- Catches a falling tennis ball and turns it into the gap between two pitching wheels. It tilts with the head, from level to 50°.
- Datum: the tilt axis. Points are (forward, up) in mm, with the head level.
- Ball: 65.4 to 68.6 mm, up to 59.4 g, one a second, falling up to about half a metre.
- Wheel gap: centred at (-80, 0). The lower wheel is centred at (-80, -113) with a radius of 93.
- Fixed chute round the guide: its back is an arc of 315 about the tilt axis, and its sides are 80 apart. It ends 240 from the axis.
- Side plates of the head, inner faces 80 apart, forward of -214. M5 screws pass through them at (-179, -50) and (-161, -50).
- A 16 mm cross bar at (-202, -48) must stay clear.
- Number needed: 800 a year.

The floor lies at -34, half a ball below the gap's centre, so balls of every permitted size arrive within about 1.3 mm of it.

In a lob the floor climbs at 50°, and the ball has to rise some 95 mm before the wheels grip it. It has fallen nearly half a metre, so the speed is there if the turn does not waste it. The back is therefore rolled to a radius of 75 mm, a quarter turn from upright to floor, rather than folded. How reliably worn balls make that climb is to be tested.

One piece of 2 mm 5052 is laser-cut, rolled and folded. In the chute it is 74 mm wide, with 3 mm of air on each side, and its back passes the chute's by 1.5 mm. In front it stops about 5 mm short of the tread.

Between the plates the floor widens to 80 mm, and two flanges fold down 25 mm against them. Clinch nuts in the flanges take the screws, so nothing stands up in the ball's way.

CAD program (CadQuery, mm):

```python
"""Ball guide. It runs inside the chute, scoops the ball off its back and turns it into the wheel gap."""

import cadquery as cq

PANEL = 2
BEND_R = {1.5: 1.5, 2: 2, 3: 4}  # inside radius by thickness
ROLL_TAIL = 6  # the rolls leave an end straight
CLINCH = {4: (5.4, 7.9, 2, 0.9), 5: (6.4, 8.7, 2, 0.9), 6: (8.7, 11, 4, 2.2)}  # hole, body, height, shank
PLATE_X = 40
GUIDE_R, GUIDE_W, GUIDE_FLOOR, GUIDE_BACK, GUIDE_END, GUIDE_FLANGE_Y = 75, 74, -34, -308, -140, (-190, -150)
GUIDE_CENTRE = (GUIDE_BACK + GUIDE_R, GUIDE_FLOOR + GUIDE_R)
GUIDE_SCREW_AT = [(y, GUIDE_FLOOR - 16) for y in (-179, -161)]
SIDES = (-1, 1)

x, z, (rear, front) = PLATE_X, GUIDE_FLOOR, GUIDE_FLANGE_Y
inside = BEND_R[PANEL]
outside = inside + PANEL
relief = 3  # width of the slots beside the flanges
bottom = z - 25

# floor and rolled back, with a straight tail
guide = (
    cq.Workplane("YZ")
    .moveTo(GUIDE_END, z)
    .lineTo(GUIDE_CENTRE[0], z)
    .tangentArcPoint((-GUIDE_R, GUIDE_R))
    .line(0, ROLL_TAIL)
    .line(-PANEL, 0)
    .line(0, -ROLL_TAIL)
    .tangentArcPoint((GUIDE_R + PANEL, -GUIDE_R - PANEL))
    .lineTo(GUIDE_END, z - PANEL)
    .close()
    .extrude(GUIDE_W / 2, both=True)
)

# room for the bends and their relief slots
notches = (
    cq.Workplane("XY", origin=(0, 0, z))
    .pushPoints([(s * x, (rear + front) / 2) for s in SIDES])
    .rect(2 * (outside + PANEL), front - rear + 2 * relief)
    .extrude(-PANEL)
)

# both side flanges, bent down from a strip of the floor
flanges = (
    cq.Workplane("XZ", origin=(0, front, 0))
    .moveTo(-x, bottom)
    .lineTo(-x, z - outside)
    .tangentArcPoint((outside, outside))
    .lineTo(x - outside, z)
    .tangentArcPoint((outside, -outside))
    .lineTo(x, bottom)
    .lineTo(x - PANEL, bottom)
    .lineTo(x - PANEL, z - outside)
    .tangentArcPoint((-inside, inside))
    .lineTo(outside - x, z - PANEL)
    .tangentArcPoint((-inside, -inside))
    .lineTo(PANEL - x, bottom)
    .close()
    .extrude(front - rear)
    .edges("|X and <Z")
    .fillet(3)
)

screw_holes = (
    cq.Workplane("YZ")
    .pushPoints(GUIDE_SCREW_AT)
    .circle(CLINCH[5][0] / 2)
    .extrude(x + 1, both=True)
)

result = guide.cut(notches).union(flanges).cut(screw_holes)
```
